The lower jaw of a meniscus punch supports the tissue while a moving jaw cuts through it. Origin at the centre of its rear face, x forward, y up, in mm.

- Shaft: 4.0 outside, with a spigot 3.15 across and 2 long entering the jaw.
- Moving jaw: 1.96 wide, its flanks and beak ground to suit the measured window of its own fixed jaw, on a 1.28 pin at (12.5, 0.4). Its round-ended beak reaches 5.5 from the pin. Its tail, 2.4 behind the pin and 0.9 above it, needs a stop when shut. It opens 52°.
- Rod: a flat neck up to 2.4 high, driving a pin 0.88 × 1.9 at (11.4, −0.9). That pin moves 1.46 forward and must not escape sideways.
- Loads: about 1,200 N on the pivot at overload; 10 N prying at x = 17.
- Bites must fall clear, and the shaft must be rinsable from here.
- At most 4.5 across; blunt outside; steam.
- 2,000 a year.

The jaw is a die. Its window is 2.0 mm wide and runs right through, so a bite drops out below, and it leaves 0.02 mm a side round the punch. Its walls also guide the punch, carry the pivot and cover the ends of the drive pin.

The 4.0 mm round matches the shaft. The cutting face lies at y = 0.3, and the window ends at x = 18, leaving 1 mm of wall at the blunt tip. Under the edge the opening flares at 30°, to free the bite. Behind the window a pocket keeps a roof at y = 1.3, which is the tail's stop.

The pivot hole is 1.3 mm, with shallow countersinks for a riveted pin. A 3.2 mm bore takes the spigot and the rod's neck, and a 2 × 1.6 mm opening underneath lets the shaft be rinsed.

It is 420 stainless, turned from ground bar and milled with 0.8 mm corner radii in the window. Welding and hardening come next, then the cutting face is ground, and its outer rim is rounded last.

Left sharp, the window's long edges, above and below, meet the 4.0 mm round at only 60° and could score cartilage. So all outer edges that the weld and the rivet leave open, with those of the rinsing opening and the outer rim of the cutting face, are rounded to 0.1 mm; only the die's inner edge stays sharp, at y = 0.3 and up the 1.5 mm radius behind it, where the punch cuts too.

The part in CadQuery (millimetres):

```python
"""Fixed jaw."""

import cadquery as cq

TUBE_D = 4
JAW_BORE = 3.2
TIP_L, SEAM_EDGE, BITE, POCKET_FROM = 19, 0.1, 2, 9.3
RINSE_AT, RINSE_L, RINSE_W, RINSE_R = 7, 2, 1.6, 0.6  # opens the rod's passage from below
WINDOW_R = 0.8
WINDOW_FROM, ROOF_Y = 10.8, 1.3  # behind the window the pocket keeps a roof, which stops the punch
DOME_AT = TIP_L - TUBE_D / 2
FLARE_FROM, FLARE_Y, FLARE_ANGLE = 14.5, -1.1, 30  # relief under the cutting edge
DIE_Y, DIE_FROM, STEP_R, JAW_BORE_TO = 0.3, 15.2, 1.5, 9.7
JAW_PIVOT = (12.5, 0.4, 0)
JAW_PIN_D, SINK_Z = 1.3, 1.75  # a rivet; its countersinks start here and spare the thin wall above it
BLUNT_R = 0.1  # on the outer edges; the die's own edge stays sharp
CROSSING = 0.005  # lifts the rounds of step and flare, so that they cross those of the window cleanly


def rivet(play=0):
    """The jaw's pin, or its hole: it flares at both ends and runs on past the faces."""
    end = TUBE_D / 2
    half = [(0, end), (JAW_PIN_D / 2 + end - SINK_Z, end), ((JAW_PIN_D - play) / 2, SINK_Z - play / 2)]
    return (
        cq.Workplane("XZ")
        .polyline([(r, -z) for r, z in half] + half[::-1])
        .close()
        .revolve(360, (0, 0, 0), (0, 1, 0))
    )


def window(start, top):
    """The die opening; its walls also guide the punch and carry its pin."""
    return (
        cq.Workplane("XZ", origin=(0, top, 0))
        .moveTo(DOME_AT, BITE / 2)
        .lineTo(start, BITE / 2)
        .lineTo(start, -BITE / 2)
        .lineTo(DOME_AT, -BITE / 2)
        .threePointArc((DOME_AT + BITE / 2, 0), (DOME_AT, BITE / 2))
        .close()
        .extrude(2 * TUBE_D)
        .edges("|Y")
        .edges("<X")
        .fillet(WINDOW_R)
    )


def rinse_hole():
    return (
        cq.Workplane("XZ")
        .center(RINSE_AT, 0)
        .rect(RINSE_L, RINSE_W)
        .extrude(TUBE_D)
        .edges("|Y")
        .fillet(RINSE_R)
    )


def blank(lift=0):
    """The round with its blunt tip, turned so that the seam line of its surface misses every rim."""
    radius = TUBE_D / 2 + lift
    return (
        cq.Workplane("XY")
        .lineTo(0, radius - SEAM_EDGE)
        .lineTo(SEAM_EDGE, radius)
        .lineTo(DOME_AT, radius)
        .tangentArcPoint((TIP_L + lift, 0), relative=False)
        .close()
        .revolve(360, (0, 0, 0), (1, 0, 0))
        .rotate((0, 0, 0), (1, 0, 0), 120)
    )


bore = cq.Workplane("YZ").circle(JAW_BORE / 2).extrude(JAW_BORE_TO)
step = (
    cq.Workplane("XY", origin=(DIE_FROM - STEP_R, DIE_Y, 0))
    .box(TIP_L, TIP_L, 2 * TUBE_D, centered=(False, False, True))
    .edges("|Z")
    .fillet(STEP_R)
)
flare = (
    cq.Workplane("XZ", origin=(0, FLARE_Y, 0))
    .center((FLARE_FROM + DOME_AT) / 2, 0)
    .slot2D(DOME_AT - FLARE_FROM + BITE, BITE)
    .extrude(TUBE_D / 2, taper=-FLARE_ANGLE)
)

# Inside the window's room: here the round of the step's rim ends
gap = cq.Workplane("XY", origin=(DIE_FROM - STEP_R, TUBE_D / 2, 0)).box(BITE, BITE, 0.95 * BITE)

# Every rim is smooth, so one edge draws the round along all of it.
# The die's edge arises only where the two bodies cross, and stays sharp
opened = (
    blank()
    .cut(window(WINDOW_FROM, TUBE_D))
    .cut(window(POCKET_FROM, ROOF_Y))
    .cut(rinse_hole())
    .edges("<Y or >Y")
    .fillet(BLUNT_R)
)
stepped = (
    blank(CROSSING)
    .cut(step)
    .cut(gap)
    .cut(flare)
    .edges("<Y or >Z")
    .fillet(BLUNT_R)
)

result = (
    opened.intersect(stepped)
    .cut(bore)
    .cut(rivet().translate(JAW_PIVOT))
)
```
